The moving part of a linear stage carries 5 kN downward and is driven along by 1 kN from a 15 mm ball screw, which has two right-hand starts, 10 mm lead and 3 mm balls on a 15.5 mm circle. From the rail's base and middle, the screw's axis is 32 mm up and two rows of 5 mm balls run 23 mm up at ±30.25 mm, in a channel 61 mm wide whose floor is 10.5 mm up over the middle 22 mm and 15 mm at the walls; both kinds of ball must circulate. A load plate takes four M6 on a 46 mm square, a switch flag on either side takes one M2.5 (±23 mm, 44 mm up, at mid-length), end caps take two M3 (±23.5 mm, 30.5 mm up) and two 3 mm pegs (±12.5 mm, 17 mm up), rubber side seals need a hold 36.5 mm up, and 5,000 a year are made.

Carriage and nut are one piece, because a separate 34 mm nut would cut into the guide's return holes. The ball grooves must be hard and the body tough, so it is forged in 16MnCr5, machined, carburised and finished by grinding the tracks and lapping the nut.

At 60 mm wide it clears the channel by 0.5 mm on each side, and it stays 1.5 mm above the floor. The length of 75 mm keeps about 14 balls a side under load. Their return holes, 5.3 mm wide, lie level with the rows at ±17.25 mm.

The nut's bore is 16 mm over the middle 42 mm. A 3.4 mm hole below it brings the small balls back, and a pocket at each end takes the piece that turns them. The top, 46 mm up, leaves 4 mm of steel over the nut's wider mouths. The tracks open slightly at their ends, so balls take up load gradually. Dovetails hold the side seals.

CAD program (CadQuery, mm):

```python
"""Block."""

import math
import cadquery as cq

AXIS_Z = 32  # the screw's axis
EDGE, BREAK = 0.5, 0.3  # chamfers and lead-ins, and broken edges
PITCH = {2.5: 0.45, 3: 0.5, 4: 0.7, 5: 0.8, 6: 1}
TAP_RUNOUT = 3  # pitches of drilled hole under a blind thread
DRILL_POINT = 118
FLOOR_Z, FLOOR_FLAT_W, CORNER_Z, CORNER_R = 10.5, 22, 15, 3
CONTACT_ANGLE = 45
GUIDE_BALL = 5
ROW_X, ROW_Z, TURN_R, TRACK_FLARE = 30.25, 23, 6.5, 85
BLOCK_MOUTH = ((0.4, 0), (0.03, 1.5), (-0.01, 6))  # lead-in and crown of the block's tracks: relief, and distance from the end
GUIDE_WAY_D = 5.3  # return holes and turns
NUT_BALL = 3
CONFORMITY = {GUIDE_BALL: 0.52, NUT_BALL: 0.54}  # each flank's radius, in ball diameters
PITCH_R = 7.75
LEAD = 10
GROOVE_FLARE = 55
NUT_WAY_D = 3.4
NUT_TURNS = 4
PICKUP_ANGLE = 55
BLOCK_L, BLOCK_W, BLOCK_H, BLOCK_CHAMFER = 75, 60, 46, 1
BLOCK_GAP = 1.5  # over the rail's floor
TOP_CHANNEL_W, TOP_CHANNEL_DEEP = 19, 0.5
RECESS_L, RECESS_DEEP, RECESS_R = 15, 2, 2.5
LOAD_M, LOAD_DEEP, LOAD_PITCH = 6, 12, 46
FLAG_M, FLAG_DEEP = 2.5, 4
NUT_BORE_D, NUT_L, NUT_MOUTH_D = 16, 42, 19
DOVETAIL_W, DOVETAIL_DEEP, DOVETAIL_ANGLE, DOVETAIL_Z = 6, 1.5, 60, 36.5  # holds the side seal
POCKET_W = 6.5
POCKET_L = 12.5
POCKET_UNDER = 4
CAP_M = 3
CAP_TAP_DEEP = 8
CAP_SCREW_X = 23.5
CAP_SCREW_Z = 30.5
PEG_L = 2.5
PEG_X = 12.5
PEG_Z = 17
PEG_HOLE_D = 3.1
RETURN_X = ROW_X - 2 * TURN_R  # the guide's return holes
PICKUP_Y = LEAD * (NUT_TURNS / 2 - PICKUP_ANGLE / 360)
PICKUP_RUN = PITCH_R * math.tan(math.radians(PICKUP_ANGLE))  # along the tangent to the nut's return hole
NUT_RETURN_Z = AXIS_Z - math.hypot(PITCH_R, PICKUP_RUN)
POCKET_R = PITCH_R + NUT_WAY_D / 2 - POCKET_W / 2  # the pocket's middle line, from the screw's axis
SIDES = (-1, 1)
LOAD_HOLES = [(s * LOAD_PITCH / 2, t * LOAD_PITCH / 2) for s in SIDES for t in SIDES]
CAP_HOLES = [(s * CAP_SCREW_X, CAP_SCREW_Z) for s in SIDES]
PEGS = [(s * PEG_X, PEG_Z) for s in SIDES]
ROWS = [(s * ROW_X, ROW_Z) for s in SIDES]
RETURNS = [(s * RETURN_X, ROW_Z) for s in SIDES]


def on_end(y, way):
    """A workplane across the stage that looks along way (+1 or -1) times y; its second coordinate is z."""
    return cq.Workplane(cq.Plane((0, way * y, 0), (-way, 0, 0), (0, way, 0)))


def placed(tool, workplane, points):
    """Copies of a tool at points of a workplane."""
    return workplane.pushPoints(points).eachpoint(lambda loc: tool.val().moved(loc), True)


def turned(*profile):
    """A solid about z from its half section (radius, z)."""
    return cq.Workplane("XZ").polyline(profile).close().revolve(360, (0, 0), (0, 1))


def point_length(d):
    return d / 2 / math.tan(math.radians(DRILL_POINT / 2))


def tapped_hole(m, deep):
    """A blind tapped hole below z = 0, with its countersink and drill point."""
    core, drilled, sink = m - PITCH[m], deep + TAP_RUNOUT * PITCH[m], PITCH[m] / 2
    return turned((0, 0), (m / 2 + sink, 0), (m / 2, -sink), (m / 2, -deep), (core / 2, -deep), (core / 2, -drilled), (0, -drilled - point_length(core)))


def blind_hole(d, deep):
    """A drilled or reamed hole below z = 0 with a lead-in."""
    return turned((0, 0), (d / 2 + BREAK, 0), (d / 2, -BREAK), (d / 2, -deep), (0, -deep - point_length(d)))


def flank_point(ball, angle, stretch=1):
    """(depth, half width) of a gothic arch, from the ball's centre, where its flank has turned by angle."""
    radius, off = CONFORMITY[ball] * ball, (CONFORMITY[ball] - 0.5) * ball
    depth, half = (radius * f(math.radians(angle)) - off * f(math.radians(CONTACT_ANGLE)) for f in (math.cos, math.sin))
    return depth, stretch * half


def groove_stretch():
    """How much wider the nut's ball groove is along the screw than square to its helix."""
    contact_r = PITCH_R + flank_point(NUT_BALL, CONTACT_ANGLE)[0]
    return math.sqrt(1 + (LEAD / (2 * math.pi)) ** 2 / (PITCH_R * contact_r))


def gothic_arch(workplane, ball, flare, stretch=1):
    """A ball track's section: the ball's centre is the origin, the arch points to +x, and its flanks run straight from flare degrees on."""
    apex_angle = math.degrees(math.asin((1 - 0.5 / CONFORMITY[ball]) * math.sin(math.radians(CONTACT_ANGLE))))
    apex, contact, end = (flank_point(ball, angle, stretch) for angle in (apex_angle, CONTACT_ANGLE, flare))
    mouth = (-ball / 10, end[1] + (end[0] + ball / 10) / math.tan(math.radians(flare)))
    return (
        workplane.moveTo(*mouth)
        .lineTo(*end)
        .threePointArc(contact, apex)
        .threePointArc((contact[0], -contact[1]), (end[0], -end[1]))
        .lineTo(mouth[0], -mouth[1])
        .close()
    )


def groove_turn():
    """One right-hand turn of the nut's ball groove about z, from +x at z = 0."""
    path = cq.Wire.makeHelix(LEAD, LEAD, PITCH_R)
    section = gothic_arch(cq.Workplane("XZ", origin=(PITCH_R, 0, 0)), NUT_BALL, GROOVE_FLARE, groove_stretch())
    return section.sweep(cq.Workplane(obj=path), isFrenet=True)


def channel_outline(width, gap, top, corner):
    """The outline of what runs in the rail: gap above its floor, with chamfered top corners."""
    half = [(FLOOR_FLAT_W / 2, FLOOR_Z + gap), (width / 2, CORNER_Z + gap), (width / 2, top - corner), (width / 2 - corner, top)]
    return half + [(-x, z) for x, z in reversed(half)]


def dovetail_slots():
    neck = DOVETAIL_W / 2 - DOVETAIL_DEEP / math.tan(math.radians(DOVETAIL_ANGLE))
    half = [(BLOCK_W / 2 + 1, neck), (BLOCK_W / 2, neck), (BLOCK_W / 2 - DOVETAIL_DEEP, DOVETAIL_W / 2)]
    return (
        cq.Workplane("XZ")
        .polyline([(x, DOVETAIL_Z + z) for x, z in half] + [(x, DOVETAIL_Z - z) for x, z in reversed(half)])
        .close()
        .extrude(BLOCK_L / 2, both=True)
        .mirror("YZ", union=True)
    )


def recesses(grow, z, height):
    """Both switch flag recesses from z up, larger by grow all round."""
    x = (TOP_CHANNEL_W + BLOCK_W) / 2
    return (
        cq.Workplane("XY", origin=(0, 0, z))
        .pushPoints([(s * x, 0) for s in SIDES])
        .rect(BLOCK_W + 2 * grow, RECESS_L + 2 * grow)
        .extrude(height)
        .edges("|Z")
        .fillet(RECESS_R + grow)
    )


block = (
    cq.Workplane("XZ")
    .polyline(channel_outline(BLOCK_W, BLOCK_GAP, BLOCK_H, BLOCK_CHAMFER))
    .close()
    .extrude(BLOCK_L / 2, both=True)
    .edges("|Y")
    .filter(lambda e: abs(e.Center().z - CORNER_Z - BLOCK_GAP) < 0.01)
    .fillet(CORNER_R)
)
block = block.cut(dovetail_slots())
block = block.cut(cq.Workplane("XY", origin=(0, 0, BLOCK_H)).box(TOP_CHANNEL_W, BLOCK_L, 2 * TOP_CHANNEL_DEEP))
tracks = (
    gothic_arch(cq.Workplane("XZ", origin=(-ROW_X, 0, ROW_Z)), GUIDE_BALL, TRACK_FLARE)
    .extrude(BLOCK_L / 2, both=True)
    .mirror("YZ", union=True)
)
block = block.cut(tracks)
bores = (
    cq.Workplane("XZ")
    .pushPoints(RETURNS)
    .circle(GUIDE_WAY_D / 2)
    .pushPoints([(0, NUT_RETURN_Z)])
    .circle(NUT_WAY_D / 2)
    .pushPoints([(0, AXIS_Z)])
    .circle(NUT_BORE_D / 2)
    .extrude(BLOCK_L / 2, both=True)
)
block = block.cut(bores)

# recesses for a switch flag
block = block.cut(recesses(0, BLOCK_H - RECESS_DEEP, RECESS_DEEP))
# their chamfers, and those of both ends
block = block.cut(recesses(EDGE, BLOCK_H - EDGE, 2 * EDGE).faces("<Z").chamfer(EDGE))
block = (
    block.edges("|X and >Z")
    .filter(lambda e: abs(e.Center().y) > LOAD_PITCH / 2)
    .chamfer(BREAK)
)

block = block.cut(placed(tapped_hole(LOAD_M, LOAD_DEEP), cq.Workplane("XY", origin=(0, 0, BLOCK_H)), LOAD_HOLES))
block = block.cut(
    placed(
        tapped_hole(FLAG_M, FLAG_DEEP),
        cq.Workplane("XY", origin=(0, 0, BLOCK_H - RECESS_DEEP)),
        [(s * LOAD_PITCH / 2, 0) for s in SIDES],
    )
)

mouth = turned((0, 0), *[(GUIDE_BALL / 2 + relief, -deep) for relief, deep in BLOCK_MOUTH], (0, -BLOCK_MOUTH[-1][1]))
for way in SIDES:
    block = block.cut(on_end(NUT_L / 2, way).center(0, AXIS_Z).circle(NUT_MOUTH_D / 2).extrude(BLOCK_L))
    for tool, points in [
        (blind_hole(GUIDE_WAY_D, 1), RETURNS),  # lead-ins for the balls
        (mouth, ROWS),
        (tapped_hole(CAP_M, CAP_TAP_DEEP), CAP_HOLES),
        (blind_hole(PEG_HOLE_D, PEG_L + 1), PEGS),
    ]:
        block = block.cut(placed(tool, on_end(BLOCK_L / 2, way), points))

# The nut's groove is chased, carburised and lapped, as in a stage of normal grade
screw_axis = cq.Workplane(cq.Plane((0, 0, AXIS_Z), (0, 0, -1), (0, 1, 0)))
turns = [(0, 0, k * LEAD) for k in range(-NUT_TURNS // 2 - 1, NUT_TURNS // 2 + 1)]
block = block.cut(placed(groove_turn(), screw_axis, turns))

# A nut return's section: x along the balls' tangent, y outward from the screw's axis
pocket = (
    cq.Workplane("XZ", origin=(0, -POCKET_UNDER, 0))
    .center(POCKET_L / 2, POCKET_R)
    .slot2D(POCKET_L + POCKET_W, POCKET_W)
    .extrude(-BLOCK_L)
    .rotate((0, 0, 0), (0, 1, 0), 180 - PICKUP_ANGLE)
    .translate((0, PICKUP_Y, AXIS_Z))
)
for way in SIDES:
    block = block.cut(pocket.rotate((0, 0, 0), (0, 0, 1), 90 - 90 * way))

result = block
```
